An empty tank of about 50 kg needs an eye on its front, so that a sling can steady it while it is swung onto a vehicle. The eye is fixed on the middle line of a sloping wall of 3 mm mild steel, which rises 46 degrees from the horizontal; the sling's hook needs a hole of at least 20 mm, and the pull may reach 0.5 kN. It stays on the tank outdoors for life, must not puncture the wall, and is needed 120 times a year.

The wall is the weak member here, so the lug's main task is to spread a small pull over a long line. It is a triangle of 8 mm S235, laser-cut, with its long side lying on the slope. That gives about 100 mm of weld on each face, and the tank's skin is not pierced.

The upper edge is level and the front edge upright, each about 70 mm long. The corner between them is rounded to 22 mm, and the 22 mm hole shares that centre. So 11 mm of metal remains round the outer side of the hole. At 0.5 kN, shear through the two paths of 8 x 11 mm is about 3 MPa.

The hole's edge lies 8 mm from the wall. The lug is welded on before the tank's leak test and painted with it.

The model, in CadQuery:

```python
"""Tank lug."""

import cadquery as cq

TANK_X, TANK_TOP, TANK_KNEE_Z, TANK_SHOULDER_X = (712, 1437), 1230, 870, 1060
TANK_LUG_T = 8

slope = (TANK_TOP - TANK_KNEE_Z) / (TANK_SHOULDER_X - TANK_X[0])
lug = (
    cq.Workplane("XZ")
    .lineTo(-48, 0)
    .tangentArcPoint((-70, -22), relative=False)
    .lineTo(-70, -70 * slope)
    .close()
    .moveTo(-48, -22)
    .circle(22 / 2)
    .extrude(TANK_LUG_T / 2, both=True)
)

result = lug
```
